A robot's boom is a square aluminium tube held in a cradle between two side plates. This part surrounds the tube at the cradle's rear. Datum: the tube's axis.

- Tube: 60 mm square outside, corner radius 6, wall 4. It must slide through by hand when its setting is changed.
- Side plates: 10 mm thick, inner faces 80 mm apart. Each has two 6.6 mm holes, 18 mm above and below the axis, for M6 × 18 screws.
- An M10 × 20 screw from above locks the tube by a 10.2 mm hole in its upper wall. Its tip must enter that wall but not pass through it.
- The tube presses up or down with 2.5 kN.
- Outdoors; 40 a year.

The ring has to guide the tube, tie the plates together and carry the lock, so I mill it in one piece from 30 mm of aluminium 6061.

The window is 60.5 mm square, for 0.5 mm of play. Its 5.5 mm corners clear the tube's and suit an end mill.

The sides are flat at 80 mm, to fit the plates. That leaves 9.75 mm of wall, tapped M6 right through. The screws reach 8 mm in and stay off the tube.

Top and bottom are flat, 46.5 mm from the axis, so the wall there is 16.25 mm. An M10 × 20 screw then sticks out 3.75 mm: across the gap and about 3.5 mm into the 4 mm tube wall. But when the tube presses up there is no gap, and a standard screw may be 0.42 mm too long: its tip would then come 0.17 mm through the wall. So a 0.5 mm shim washer goes under its head, which keeps the tip 2.3 to 3.7 mm deep in the wall. If all 2.5 kN pressed at mid-span, beside the M10 hole, the stress would be about 43 MPa. The rest of the outline is a 104 mm circle, which keeps metal round the corners.

The model, in FreeCAD:

```python
"""Cradle ring."""

import FreeCAD as App
import Part
from FreeCAD import Vector

RIGHT = Vector(1, 0, 0)
BACK = Vector(0, -1, 0)
OUTER = 60
CRADLE_X = 40
RING_TOP = 46.5
RING_SCREWS = (-18, 18)
RING_D, RING_W, RING_PLAY = 104, 30, 0.5


def boom_ring():
    """A ring of the cradle, with y downward."""
    r, half, window = RING_D / 2, RING_W / 2, (OUTER + RING_PLAY) / 2
    ring = Part.makeCylinder(r, RING_W, Vector(0, 0, -half))
    ring = ring.common(Part.makeBox(2 * CRADLE_X, 2 * RING_TOP, RING_W, Vector(-CRADLE_X, -RING_TOP, -half)))

    opening = Part.makeBox(2 * window, 2 * window, RING_W, Vector(-window, -window, -half))
    opening = opening.makeFillet(5.5, [e for e in opening.Edges if e.BoundBox.ZLength > 1])
    ring = ring.cut(opening)

    for y in RING_SCREWS:
        ring = ring.cut(Part.makeCylinder(3, 2 * CRADLE_X, Vector(-CRADLE_X, y, 0), RIGHT))
    ring = ring.cut(Part.makeCylinder(5, RING_TOP, Vector(0, 0, 0), BACK))
    return ring.removeSplitter()


result = boom_ring()
Part.show(result)
```
